The robot's swing joint needs a sacrificial stop on the base. A cast block on the turning frame hits it at either end of travel, 300 mm from the swing axis.

Take the top of the base's pedestal as zero. The socket there is 46 mm across and 54 mm deep. A 24 mm washer lies on the pedestal, its screw 32.5 mm from the socket's axis, and has to keep your part from jumping out. The block's flat face starts about 48 mm up and runs to about 125 mm, with a shallow recess from 57 to 103 mm. Screw heads sweep past 27 mm from the socket's axis, and the frame's underside passes 140 mm up.

The drive can push with 7,800 N m, and that must leave the part straight. In a runaway it has to fold before the side force reaches 100 kN, to spare the block's screws. It must lift out by hand for renewal. We need 600 a year plus spares.

The drive's push is 7,800 / 0.3 = 26 kN. As the pin leans away, the block's lower edge does the pushing, about 48 mm above the root.

Soft S235 in bar of this thickness yields at 215 MPa. A 40 mm pin then starts to yield at π × 40³ / 32 × 215 / 48 = 28 kN. It folds fully at 40³ / 6 × 215 / 48 = 48 kN. Both lie between the two limits, so the steel is left unhardened: a harder pin would pass the force on to the block's screws. The 215 MPa is a minimum, and most bar is stronger. To stand up to 100 kN it would have to yield at 100,000 × 48 × 6 / 40³ = 450 MPa; hot-rolled S235 stays well below that, so the bar is ordered hot-rolled.

It is one turned piece, blackened. The foot is 45.8 mm across, a sliding fit in the socket, and 53.8 mm long, so its step sits 0.2 mm below the pedestal. The washer reaches to 20.5 mm from the axis and laps the step by 2.4 mm. One screw therefore frees the pin.

The top stands 124 mm up, which covers nearly the whole face of the block and passes 16 mm under the frame. The sweeping screw heads clear the pin by 7 mm.

The model, in CadQuery:

```python
"""Stop pin. Its underside lies on z = 0, the socket's floor, 54 mm below the pedestal's top.

PEDESTAL_TOP, STOP_PIN_FOOT and STOP_PIN_TOP are heights above the floor that the robot stands on.
"""

import cadquery as cq

LEAD_IN = 1
PEDESTAL_TOP = 166
STOP_PIN_D = 40
STOP_PIN_FOOT = 112
STOP_PIN_TOP = 290
STOP_SOCKET = 46

foot_height = PEDESTAL_TOP - STOP_PIN_FOOT - 0.2
pin_height = STOP_PIN_TOP - STOP_PIN_FOOT

# A stepped shaft, with a lead-in at both ends
result = (
    cq.Workplane("XY")
    .circle((STOP_SOCKET - 0.2) / 2)
    .extrude(foot_height)
    .faces(">Z")
    .workplane()
    .circle(STOP_PIN_D / 2)
    .extrude(pin_height - foot_height)
    .faces("<Z or >Z")
    .edges()
    .chamfer(LEAD_IN)
)
```
